A spring-loaded rod in an aluminium 7075 gripper body needs a removable stop, which also keeps it from turning.

Requirements, with depths from the body's edge:
- The hole is tapped M8 to 14 mm and continues at 6.8 mm diameter to a flat seat at 18 mm. From there a 5 mm hole leads to the rod.
- The rod's keyway is 5.1 mm wide and 10.5 mm long. Its floor is at 28 mm and the rod's surface at 24.5 mm.
- The rod must have 5.5 mm of travel.
- The spring rests on the stop with 250 N, and the rod strikes it when it snaps forward without a tool.
- Nothing may stand out of the edge, and a fitter must be able to remove the stop from there.
- Coolant is present.
- 400 are needed a year.

The stop has to reach the keyway at a repeatable depth without pressing on the rod. A shoulder does this: the pin is screwed down onto the seat at 18 mm, and its 9.7 mm nose ends 0.3 mm short of the keyway's floor.

The nose is 4.96 mm thick, which leaves the rod its 5.5 mm of travel. The 5 mm hole supports it close to the rod, so the lever is short. 250 N shears the nose with 250 / 19.3 = 13 MPa and, acting about 1.7 mm beyond the hole's mouth, bends it with 250 × 1.7 / 12 = 35 MPa. 42CrMo4 carries both easily. The blow of a rod that snaps forward is still to be tested.

Above the shoulder comes a plain neck, 6.5 mm across and 6 mm long. It fits the untapped part of the hole, so the tap need not reach the seat. Then follow 8 mm of M8 thread, and the top ends 4 mm below the edge. A 4 mm hexagon socket takes the key.

It is turned from 42CrMo4, threaded, broached and blackened. Tightening is limited to 3 N m, because the shoulder bears on a narrow aluminium ring. That torque alone can't be trusted to keep the pin from working loose under the rod's blows, and 2.6 turns would free the rod. The thread is therefore fitted with a medium-strength threadlocker, kept off the nose, which still lets a fitter unscrew the pin with a hexagon key. Blackening leaves oil on the pin, so its thread and the hole's are degreased first. The threadlocker must cure before the arm runs, and is renewed whenever the pin has been out.

The pin alone holds the rod against its spring. Before a fitter unscrews it, the rod must be held in with a clamp and then let out slowly, or the spring shoots it out of the body.

The model, in OpenSCAD:

```openscad
// Stop pin. Z is zero at its shoulder, 18 mm below the body's edge, and points out toward that edge.

$fn = 96;

PLAY = 0.04;  // taken off the nose's diameter, so that it slides into its 5 mm hole
LEAD = 0.4;
BODY_W = 100;
EDGE = BODY_W / 2;
ROD_Y = 18.5;
STOP_M = 8;
STOP_D = 5;
STOP_NECK_D = 6.5;
STOP_NECK_L = 6;
STOP_THREAD_L = 8;  // fitted with medium-strength threadlocker
STOP_SEAT = 18;
STOP_GAP = 0.3;
STOP_HEX = 4;
STOP_HEX_L = 3.5;
STOP_PILOT_D = 4.1;
STOP_PILOT_L = 4.5;
KEYWAY_FLOOR = 3.5;
STOP_NOSE_L = EDGE - STOP_SEAT - ROD_Y - KEYWAY_FLOOR - STOP_GAP;

nose = (STOP_D - PLAY) / 2;
neck = STOP_NECK_D / 2;
thread = STOP_M / 2;
top = STOP_NECK_L + STOP_THREAD_L;
c = (STOP_M - STOP_NECK_D) / 2;
eps = 0.01;

// The half section of the turned piece.
module section() {
    polygon([
        [0, -STOP_NOSE_L],
        [nose - LEAD, -STOP_NOSE_L],
        [nose, LEAD - STOP_NOSE_L],
        [nose, 0],
        [neck, 0],
        [neck, STOP_NECK_L],
        [thread, STOP_NECK_L + c],
        [thread, top - c],
        [neck, top],
        [0, top]
    ]);
}

module pin() {
    difference() {
        rotate_extrude() section();

        // Pilot bore
        translate([0, 0, top - STOP_PILOT_L])
            cylinder(d = STOP_PILOT_D, h = STOP_PILOT_L + eps);

        // Hex socket, STOP_HEX across flats
        translate([0, 0, top - STOP_HEX_L])
            cylinder(r = STOP_HEX / 2 / cos(30), h = STOP_HEX_L + eps, $fn = 6);
    }
}

pin();
```
